- Closes a delivery robot's body from below, against spray from the road.
- Datum: robot's centre on the ground; x across, y to the rear, z up.
- Stands at z = 171 on four mounts, 20 mm across, with M6 studs at (±80, ±130). A stiff floor plate, 2 mm thick, lies inside it and spreads the load, 100 N a mount. The plate has two windows, both over |x| < 66: from y = -34 to 36 and from y = 52 to 116.
- The shell hangs round it, with inner faces at x = ±141 and y = -222 and 216. Its lower edge is between z = 197 and 211, and must overlap.
- At y = ±170, suspension links rise to z = 171 at |x| = 120 and to z = 177 at |x| = 142.
- Passages: fan of 57 mm bore at (0, -152), with nuts at ±25 mm; cable grommet for a 25 mm hole at (-56, -78); 10 mm pipes at (±115, -110); speaker at (57, -162).
- Any water inside must run out.
- Sun, grit, -5 to 40 °C; 150 a year.

The load passes straight through from mount to floor plate, so this part only has to keep spray out and survive stones and sun. I vacuum-form it from 3 mm black ASA, which weathers well unpainted. One cheap tool is enough at this volume.

It is a shallow tub, 276 x 433 mm at the rim and 45 mm deep. The rim reaches z = 216, at least 5 mm above the shell's lower edge, so spray has to turn upward to get in. The walls lean 5° to release from the tool.

The bottom edge has a 26 mm radius. With a square edge the floor would reach past x = 131, where the rising links stand nearly 3 mm above it. The radius lets them by, and helps the sheet to stretch evenly.

All openings are cut after forming. The pipe holes are 12 mm, for 10 mm pipes that arrive from above, and the fan's nuts get 9 mm holes. Four 7 mm drains lie near the ends. Each of the floor plate's two windows has a 7 mm drain of its own, at (0, 1) and (0, 84): with the four alone, up to 2 mm of water, some 35 ml in all, would stand there, held in by the plate's edges.

CAD program (FreeCAD, mm):

```python
"""Lower tray."""

import math
import FreeCAD as App
import Part
from FreeCAD import Vector

SHEET = 2.5
DECK_Z = 153.5
DECK_TOP = DECK_Z + SHEET
MOUNTS, MOUNT_H = [(x, y) for y in (-130, 130) for x in (-80, 80)], 15  # four M6 at 260 x 160
RISER, RISER_D = (-56, -78), 25  # way of the body harness
WALL = 3
TRAY_Z, TRAY_TOP = DECK_TOP + MOUNT_H, 216
TRAY_PLAN = [(102, -220, 36), (138, -172, 36), (138, 182, 36), (110, 213, 36)]
SPEAKER_AT, DRAINS = (57, -162), [*[(x, y) for x in (-38, 38) for y in (-182, 172)], (0, 1), (0, 84)]  # the last two empty the floor plate's windows
FAN_AT = (0, -152)
FAN_BORE = 57
FAN_HOLES = [(x, y) for x in (-25, 25) for y in (-25, 25)]
FAN_SPOTS = [(FAN_AT[0] + x, FAN_AT[1] + y) for x, y in FAN_HOLES]
PIPES = [(x, -110) for x in (-115, 115)]
PIPE_WAY = 12
Z = Vector(0, 0, 1)


def outline(points, z):
    """A closed wire at z through corners (a, b, radius), rounded."""
    arcs = []
    for a, b, c in zip([points[-1], *points], points, [*points[1:], points[0]]):
        corner, r = Vector(b[0], b[1], z), b[2]
        u = (Vector(a[0], a[1], z) - corner).normalize()
        v = (Vector(c[0], c[1], z) - corner).normalize()
        half = u.getAngle(v) / 2
        reach = r / math.tan(half)
        middle = corner + (u + v).normalize() * (r / math.sin(half) - r)
        arcs.append((corner + u * reach, middle, corner + v * reach))
    edges = []
    for arc, following in zip(arcs, [*arcs[1:], arcs[0]]):
        edges.append(Part.Arc(*arc).toShape())
        edges.append(Part.LineSegment(arc[2], following[0]).toShape())
    return Part.Wire(edges)


def both_sides(points):
    """The right half of an outline, completed by its mirror image."""
    return [*points, *[(-p[0], *p[1:]) for p in reversed(points)]]


def inset(points, by):
    """A convex, anticlockwise outline with rounded corners, moved inward."""
    moved = []
    for a, b, c in zip([points[-1], *points], points, [*points[1:], points[0]]):
        n, m = (Z.cross(Vector(q[0] - p[0], q[1] - p[1], 0)).normalize() for p, q in ((a, b), (b, c)))
        corner = Vector(b[0], b[1], 0) + (n + m) * (by / (1 + n.dot(m)))
        moved.append((corner.x, corner.y, b[2] - by))
    return moved


def holes(points, z, d, depth):
    return [Part.makeCylinder(d / 2, depth, Vector(x, y, z)) for x, y in points]


def hexagon(across_flats):
    return [(across_flats / math.sqrt(3) * math.cos(k * math.pi / 3), across_flats / math.sqrt(3) * math.sin(k * math.pi / 3)) for k in range(6)]


def tray_body(wall=0):
    """The drafted body, rounded at its floor, a wall's thickness smaller."""
    taper = math.radians(5)
    floor = TRAY_Z + wall
    plan = inset(both_sides(TRAY_PLAN), wall / math.cos(taper))
    floor_plan = inset(plan, (TRAY_TOP - floor) * math.tan(taper))
    body = Part.makeLoft([outline(plan, TRAY_TOP), outline(floor_plan, floor)], True, True)
    return body.makeFillet(26 - wall, [e for e in body.Edges if abs(e.CenterOfMass.z - floor) < 0.01])


SOUND_HOLES = [SPEAKER_AT, *[(SPEAKER_AT[0] + x, SPEAKER_AT[1] + y) for x, y in hexagon(17)]]


def floor_holes():
    return [
        *holes(MOUNTS + DRAINS, TRAY_Z, 7, 10),
        *holes([RISER], TRAY_Z, RISER_D, 10),
        *holes([FAN_AT], TRAY_Z, FAN_BORE, 10),
        *holes(SOUND_HOLES, TRAY_Z, 4, 10),
    ]


tray = tray_body().cut(tray_body(WALL))
tray = tray.cut([
    *floor_holes(),
    *holes(FAN_SPOTS, TRAY_Z, 9, 10),  # room for the fan's nuts
    *holes(PIPES, TRAY_Z - 1, PIPE_WAY, 20),
])

result = tray
Part.show(result)
```
